Behind the tail of a quadcopter, a GPS module of 18 x 18 x 4.8 mm must sit out from under the top plate, held without tools and with a way in for its lead. Two posts 5 mm across and 16 mm apart carry the holder; from the face of the deck they stand on, there is 7.6 mm of height free on the posts and 9 mm down to the ground, and the deck ends 3.9 mm behind the posts' centre line. The craft vibrates, and the holder must not block the satellite signal.

The module hangs in an open tray behind the deck, joined by a web to two sleeves on the posts. The sleeves are 7 mm high, inside the 7.6 mm allowed. Each has a 5.2 mm bore with a 1 mm band of grip ribs.

The tray starts 4.5 mm behind the posts, just clear of the deck. It is 22 mm square and slopes down 15°, so its low end stays 0.7 mm above the ground.

The pocket is 18.4 mm square, so a printed wall never jams the module. Four small ribs on the side walls take up the play across the tray. A ledge across each corner carries the module and leaves the floor open. A 5 mm long lip on each side wall reaches 0.45 mm in and snaps over it. A notch in the front wall admits the lead.

PETG lets the signal through and springs enough for the lips. The tray prints flat on the bed, with supports under the sleeves.

The model, in CadQuery:

```python
"""GPS holder, drawn as it prints: x from the tray's front wall, z from the tray's underside.
On the craft the tray slopes down 15 degrees to the rear. REAR_POST, TRAY_AT and the Z_ values are places on the craft,
with heights from the ground. The middle plate is the deck that the posts stand on."""

import cadquery as cq

PLATE_T = 1.5
ARM_T = 4
Z_BOTTOM = 2  # the frame stands on the heads of its four pivot screws
Z_ARM = Z_BOTTOM + PLATE_T
Z_MIDDLE = Z_ARM + ARM_T
Z_POST = Z_MIDDLE + PLATE_T
REAR_POST = (38.8, 8)
POST_D = 5
GRIP = 0.09  # what the GPS tray is tight across; printed openings come out 0.1 to 0.2 smaller still
FIT_GAP, RIB_W, RIB_LEAD = 0.2, 1.8, 0.6  # the GPS tray stands clear of its module and steadies it by crush ribs
SLEEVE_D, SLEEVE_BORE = 7.4, POST_D + 0.2
SLEEVE_GRIP, SLEEVE_BAND = 0.05, 1  # a sleeve slides down its post, and only a band of short ribs at its top grips
BORE_RIBS, BORE_RIB_ARC = 3, 40
TRAY, TRAY_H, TRAY_AT, TRAY_SLOPE = 22, 6.6, (43.3, 6.4), 15
GPS, GPS_T = 18, 4.8  # takes an 18 x 18 x 4.8 mm GPS module
LEDGE, LEDGE_T = 4.5, 0.6  # the module lies on a ledge across each corner
SNAP, SNAP_L = 0.45, 5  # and a lip on each side wall snaps over it
GPS_GAP = (9.6, 8.2)  # the opening between the sleeves, across and along
GPS_SLEEVE_H, GPS_NOTCH_W, GPS_NOTCH_H = 7, 9, 3  # the notch lets the module's lead in
GPS_WEB = [(0, 0), (6.3, 0), (7.3, 2.7), (2.5, GPS_SLEEVE_H), (0, GPS_SLEEVE_H)]  # from the rear posts and the middle plate's face
SIDES = (-1, 1)


def pair(point):
    return [(point[0], side * point[1]) for side in SIDES]


def crush_rib(height):
    """An upright rib, ramped at its top, that reaches half the grip past its origin toward -x."""
    root, tip = FIT_GAP + 0.1, -GRIP / 2
    return (
        cq.Workplane("XZ")
        .polyline([(root, 0), (root, height), (tip, height - RIB_LEAD), (tip, 0)])
        .close()
        .extrude(RIB_W / 2, both=True)
    )


def ribbed_bore(d, height, ribs_d, band, arc=BORE_RIB_ARC, lead=RIB_LEAD):
    """The room inside a tube with a band of ribs at its top, ramped at both ends. No rib stands on the +x side."""
    root, tip = d / 2 + 0.1, ribs_d / 2
    rib = (
        cq.Workplane("XZ")
        .polyline([(root, height - band - 2 * lead), (root, height), (tip, height - lead), (tip, height - lead - band)])
        .close()
        .revolve(arc, (0, 0, 0), (0, 1, 0))
    )
    part = cq.Workplane("XY").circle(d / 2).extrude(height)
    for i in range(BORE_RIBS):
        part = part.cut(rib.rotate((0, 0, 0), (0, 0, 1), 180 - arc / 2 + i * 360 / BORE_RIBS))
    return part


def sleeve_bore(height):
    return ribbed_bore(SLEEVE_BORE, height, POST_D - SLEEVE_GRIP, SLEEVE_BAND)


TRAY_PLACE = cq.Location((TRAY_AT[0], 0, TRAY_AT[1]), (0, TRAY_SLOPE, 0))

seat = cq.Plane(TRAY_PLACE.inverse * cq.Location((REAR_POST[0], 0, Z_POST)))  # the middle plate's face, between the rear posts
bore, rib = sleeve_bore(GPS_SLEEVE_H), crush_rib(LEDGE_T + GPS_T / 2)
pocket, shut = GPS + 2 * FIT_GAP, LEDGE_T + GPS_T - FIT_GAP  # each lip's slope starts where it just bears on the module's edge

# the web from the sleeves to the tray, open between the posts
part = (
    cq.Workplane(cq.Plane(seat.origin, seat.xDir, seat.yDir * -1))
    .polyline(GPS_WEB)
    .close()
    .extrude(TRAY / 2, both=True)
)
part = part.cut(cq.Workplane(seat).slot2D(*GPS_GAP, 90).extrude(GPS_SLEEVE_H))
posts = pair((0, REAR_POST[1]))
part = part.union(cq.Workplane(seat).pushPoints(posts).circle(SLEEVE_D / 2).extrude(GPS_SLEEVE_H))
for x, y in posts:
    part = part.cut(cq.Workplane(obj=bore.val().moved(seat.location * cq.Location((x, y, 0)))))

# the tray
part = part.union(cq.Workplane("XY").box(TRAY, TRAY, TRAY_H, centered=(False, True, False)))
floor = (
    cq.Workplane("XY", origin=(TRAY / 2, 0, 0))
    .rect(pocket, pocket)
    .extrude(LEDGE_T)
    .edges("|Z")
    .chamfer(LEDGE)
)
part = part.cut(floor)
part = part.cut(
    cq.Workplane("XY", origin=(TRAY / 2, 0, LEDGE_T)).rect(pocket, pocket).extrude(2 * TRAY_H)
)
for x in (TRAY / 2 - GPS / 4, TRAY / 2 + GPS / 4):
    for side in SIDES:
        part = part.union(
            rib.translate((GPS / 2, 0, 0)).rotate((0, 0, 0), (0, 0, 1), side * 90).translate((x, 0, 0))
        )
lip = (
    cq.Workplane("YZ", origin=(TRAY / 2, 0, 0))
    .polyline([(pocket / 2, shut), (pocket / 2, TRAY_H), (pocket / 2 - SNAP, shut + SNAP)])
    .close()
    .extrude(SNAP_L / 2, both=True)
)
part = part.union(lip).union(lip.mirror("XZ"))
part = part.cut(
    cq.Workplane("XY").box(TRAY / 2, GPS_NOTCH_W, GPS_NOTCH_H, centered=(True, True, False))
)

result = part
```
